A drone's camera head turns on two identical direct-drive joints, and this is their shaft: 120 a year. Distances run back from the front face of the front bearing, which is 30 × 37 × 4 mm. The rear bearing, 20 × 27 × 4 mm, starts at 27 mm. It is held by a thin M20 × 1 lock nut behind it. The motor's magnet ring, 26 mm bore, sits from 9 to 21 mm and is bonded. An encoder ring of 18 mm bore sits from 35.5 to 38.5 mm.

The load bolts to a face 8 mm ahead of the datum, with four M3 screws on a 24 mm circle. A 12.4 mm slip ring has to fit inside. The worst load is 1.3 kg, centred 80 mm ahead, at 12 g. Peak torque is 0.7 N m. The head must run smoothly from -40 to +50 °C.

Smooth running depends on two bearing seats sharing one axis, so both seats, the rotor seat and the thread are turned in one chucking. The flange face follows in a second. The seats are js6 at Ra 0.8, with the rear one within 0.03 mm of the front one's axis.

Diameters step down toward the rear, 30, 26, 22, 20 and 18 mm, so each ring slides on from behind. The nut draws the rear bearing's inner ring against the 22 mm shoulder, and its clamping force passes through no balls.

Landing puts 1.3 × 118 × 0.08 = 12 N m on the shaft. At the 26 mm section that is under 10 MPa, so 6061-T6 is ample and keeps the head light. A 13 mm bore runs right through for the slip ring and cables. The flange is 38 mm across and 6.5 mm thick, with 7.5 mm of M3 thread.

The model, in CadQuery:

```python
"""Joint shaft. The nut draws the rear bearing's inner ring against a shoulder, so that its force passes through no balls.

z runs forward from the front face of the front bearing, so all that lies behind that face is negative.
"""

import cadquery as cq

JOINT_LENGTH = 27
JOINT_CAP = 4
FLANGE_D, FLANGE_Z, FLANGE_PCD, SHAFT_BORE, SHAFT_END = 38, 8, 24, 13, -39
FRONT_BEARING, REAR_BEARING = (30, 37, 4), (20, 27, 4)  # 6706 and 6704
STATOR_Z = (-19, -11)
ROTOR_BORE = 26


def turned(*profile):
    """A body of revolution about z, from the (diameter, z) corners of its section."""
    return (
        cq.Workplane("XZ")
        .polyline([(d / 2, z) for d, z in profile])
        .close()
        .revolve(360, (0, 0, 0), (0, 1, 0))
    )


CAP_Z = -JOINT_LENGTH - JOINT_CAP
THREAD_Z = (CAP_Z - 4.5, CAP_Z)

front, rear, rotor = FRONT_BEARING[0], REAR_BEARING[0], ROTOR_BORE - 0.03
first, last = STATOR_Z[1] + 2, STATOR_Z[0] - 2
shaft = turned(
    (SHAFT_BORE, FLANGE_Z), (FLANGE_D - 1, FLANGE_Z), (FLANGE_D, FLANGE_Z - 0.5), (FLANGE_D, 1.5), (front + 2, 1.5), (front + 2, 0), (front, 0), (front, first + 0.5), (front - 1, first),
    (rotor, first), (rotor, last + 0.5), (rotor - 1, last), (rear + 2, last), (rear + 2, -JOINT_LENGTH), (rear, -JOINT_LENGTH),
    (rear, THREAD_Z[0] + 0.5), (rear - 1, THREAD_Z[0]), (rear - 2, THREAD_Z[0]), (rear - 2, SHAFT_END + 0.5), (rear - 3, SHAFT_END), (SHAFT_BORE, SHAFT_END),
)
shaft = (
    shaft.faces(">Z")
    .workplane(origin=(0, 0, FLANGE_Z))
    .polarArray(FLANGE_PCD / 2, 45, 360, 4)
    .cboreHole(2.5, 3, 7.5, depth=10)
)

result = shaft
```
